While a diesel engine warms up, coolant returns from the thermostat housing to the water pump through a pipe of 52 mm outside diameter, at 1 bar and up to 93 °C. Measured from the end of the pump's upright 52 mm stub (x forward, y toward the engine, z up), a steel elbow of 52 × 3 mm tube ends at x 162, y 8, z 455 and points down, 7 degrees toward the rear; the stub takes a straight hose 76 mm long. A charging alternator 152 mm across lies along x, with its axis at y −42, z 172 and its rear end at x 122. We need 50 a year.

Both ends have a set direction, and they are 162 mm out of line. The pipe therefore needs a double bend: 58 degrees soon after the elbow, and 69 degrees back to nearly upright. A last correction of 4 degrees brings it square to the hose.

The sideways run lies higher than the charging alternator. Beside it the pipe is already back over the stub, about 96 mm behind its rear end.

I use 52 × 3 mm S235 tube, the same as the elbow, so the two butt-weld without a step. All bends share one radius of 80 mm, so one former does them. That is only 1.5 diameters, so the tube is bent over a mandrel to keep it round.

The lower end stops 10 mm above the stub and has 72 mm of straight tube. The hose covers 33 mm of that, which leaves a round seat for its clip.

The model, in CadQuery:

```python
"""Bypass tube.

The axes point as in the brief, but the end of the pump's stub lies at x 960, y -330, z 255.
"""

import math
import cadquery as cq

THERMOSTAT_X = (1130, 1290)
BYPASS_D = 52
BYPASS_X = 960
BYPASS_Y = -330
BYPASS_Z = 775


def rounded_path(points, r):
    """Lines through the points, with an arc at each inner corner."""
    edges = []
    start = points[0]
    for before, p, after in zip(points, points[1:], points[2:]):
        a, b = (before - p).normalized(), (after - p).normalized()
        half = math.acos(a.dot(b)) / 2
        arc_start = p + a * (r / math.tan(half))
        arc_middle = p + (a + b).normalized() * (r / math.sin(half) - r)
        arc_end = p + b * (r / math.tan(half))
        edges.append(cq.Edge.makeLine(start, arc_start))
        edges.append(cq.Edge.makeThreePointArc(arc_start, arc_middle, arc_end))
        start = arc_end
    edges.append(cq.Edge.makeLine(start, points[-1]))
    return cq.Wire.assembleEdges(edges)


def pipe(d, bend, *points, bore):
    """Sweeps a round section along straight runs joined by bends."""
    points = [cq.Vector(p) for p in points]
    way = (points[1] - points[0]).normalized()
    plane = cq.Plane(origin=points[0], xDir=way.cross(cq.Vector(3, 5, 7)), normal=way)
    return (
        cq.Workplane(plane)
        .circle(d / 2)
        .circle(bore / 2)
        .sweep(rounded_path(points, bend), transition="transformed")
    )


BYPASS_KNEE = cq.Vector(THERMOSTAT_X[0], BYPASS_Y + 8, BYPASS_Z)
BYPASS_DOWN = cq.Vector(-1, 0, -8).normalized()
BYPASS_RUN = [
    BYPASS_KNEE + BYPASS_DOWN * 65,
    BYPASS_KNEE + BYPASS_DOWN * 170,
    (BYPASS_X - 14, BYPASS_Y, 530),
    (BYPASS_X, BYPASS_Y, 340),
    (BYPASS_X, BYPASS_Y, 265),
]
BYPASS_BEND, BYPASS_WALL = 80, 3

result = pipe(BYPASS_D, BYPASS_BEND, *BYPASS_RUN, bore=BYPASS_D - 2 * BYPASS_WALL)
```
